Background: the cover latches of a pool robot swing between two plastic lugs, and this part is their pivot.
- Lugs: inner faces 57.3 mm apart, each 3.1 mm thick, both drilled 3.1 mm in line.
- Latch: 56 mm wide, with a bearing 6 mm long at each end; the bores narrow to 3.2 mm. It must turn freely.
- Beyond each lug 6 mm are free.
- It goes in from one side, must stay in for the robot's life, and needs no loose fastener.
- Load: 55 N across the pivot, shared by the two bearings.
- It is wet with chlorinated water all summer.
- Quantity: 200,000 a year.

Always wet and never serviced, the pivot is of 316 wire, headed in one blow and blackened.

The shank is 3.0 mm, so it slides through both lugs and leaves the latch 0.2 mm of play. One end is upset to 3.18 mm and knurled above that; it bites into the 3.1 mm hole of the lug on the entry side and needs no clip. The knurl is 7.3 mm long and starts at that lug's inner face, so it grips through the full thickness and stays out of the latch. The other end has a small bevel to find the holes.

At 72 mm the pin stands about 4 mm out of each lug. Half the load, 27.5 N, acts 5.2 mm from the middle of a lug: 143 N mm / 2.65 mm³ = 54 MPa, low for this steel.

The model, in FreeCAD:

```python
"""Latch pin. Along z, with the knurl at its upper end."""

import FreeCAD as App
import Part
from FreeCAD import Vector

LATCH_PIN_D = 3
LATCH_PIN_L = 72
KNURL_D, KNURL_L = 3.18, 7.3  # under the crests of the knurl that holds the pin in one lug


def turned(profile):
    """A body of revolution about z through points (radius, z)."""
    points = [Vector(x, 0, z) for x, z in profile]
    section = Part.Face(Part.makePolygon(points + [points[0]]))
    return section.revolve(Vector(0, 0, 0), Vector(0, 0, 1), 360)


r, land, top = LATCH_PIN_D / 2, KNURL_D / 2, LATCH_PIN_L

result = turned([(0, 0), (r - 0.3, 0), (r, 0.4), (r, top - KNURL_L - 0.3), (land, top - KNURL_L), (land, top - 0.2), (land - 0.2, top), (0, top)])
Part.show(result)
```
